A small toothed belt turns the lifter screw on a plasma table's torch station. It runs on top of a flat aluminium plate, at a height where hands and cables can reach it. It needs a guard that a fitter can remove to tension the belt.

Datum: plate top, middle line, and the screw's axis. In mm:

- Screw pulley on the axis, motor pulley 75 behind it; both 36 across, their tops 24 above the plate. The motor shifts ±2.
- Bearing cap round the screw: 36 long, 60 wide.
- Plate's front edge: 19 in front of the axis.
- Lifter's slide: rises from 21 in front of the axis forward, to 5 below the plate's top.
- Motor's four nuts: they reach 106.4 behind the axis and 29.4 to either side.
- Hood parts: 62 above the plate, and 74 to one side.
- The plate may be tapped more than 40 to either side of the middle line, 44 behind the axis.

No load but a knock by hand. Conductive dust. Quantity: 40 a year.

A box with five closed sides and two fixing ears would need a mould or several folded and joined pieces. At 40 a year neither pays, so it is printed in PA12 powder in one piece, with 2 mm walls.

What stands on the plate sets the inside, 128 x 66 mm. In front it clears the screw pulley and the bearing cap by 2 mm. That puts the front wall just past the plate's edge, 5 mm above the slide at its highest. The 1 mm slit between wall and plate is too narrow for a finger, but fine dust can enter by it. Behind, it clears the motor's nuts by 1.6 mm with the belt at its tightest. To the sides it leaves 3 mm beside the cap. The inside height of 27 mm is 3 mm above the pulleys.

Outside it measures 132 x 70 x 29 mm, well below the hood. Upright corners are rounded to 7 mm and the top edge to 2 mm.

The ears are 4 mm thick and 14 mm wide, one on each long side. Their M4 screws stand 42 mm from the middle line, outside the walls, so the guard comes off with two screws from above.

CAD program (CadQuery, mm):

```python
"""Belt guard.

The origin is the middle of its open underside, on the plate's top and 44 behind the screw's axis; X runs along the belt.
"""

import cadquery as cq

CLEAR = {3: 3.4, 4: 4.5, 5: 5.5, 6: 6.6, 8: 9, 10: 11, 12: 13.5, 16: 17.5, 24: 26}
GUARD_L, GUARD_W, GUARD_H, GUARD_T, GUARD_R, GUARD_EAR, GUARD_EAR_W = 132, 70, 29, 2, 7, 4, 14
GUARD_HOLES = [(0, -42), (0, 42)]


def oblong(w, h, height, radius):
    """A block standing on the XY plane, its upright edges rounded."""
    return (
        cq.Workplane("XY")
        .box(w, h, height, centered=(True, True, False))
        .edges("|Z")
        .fillet(radius)
    )


cover = oblong(GUARD_L, GUARD_W, GUARD_H, GUARD_R).faces(">Z").edges().fillet(GUARD_T)
ears = (
    cq.Workplane("XY")
    .slot2D(GUARD_W + 2 * GUARD_EAR_W, GUARD_EAR_W, 90)
    .extrude(GUARD_EAR)
)
cavity = oblong(
    GUARD_L - 2 * GUARD_T, GUARD_W - 2 * GUARD_T, GUARD_H - GUARD_T, GUARD_R - GUARD_T
)

# Clearance holes through the ears
screw_holes = (
    cq.Workplane("XY")
    .pushPoints(GUARD_HOLES)
    .circle(CLEAR[4] / 2)
    .extrude(GUARD_EAR)
)

result = cover.union(ears).cut(cavity).cut(screw_holes)
```
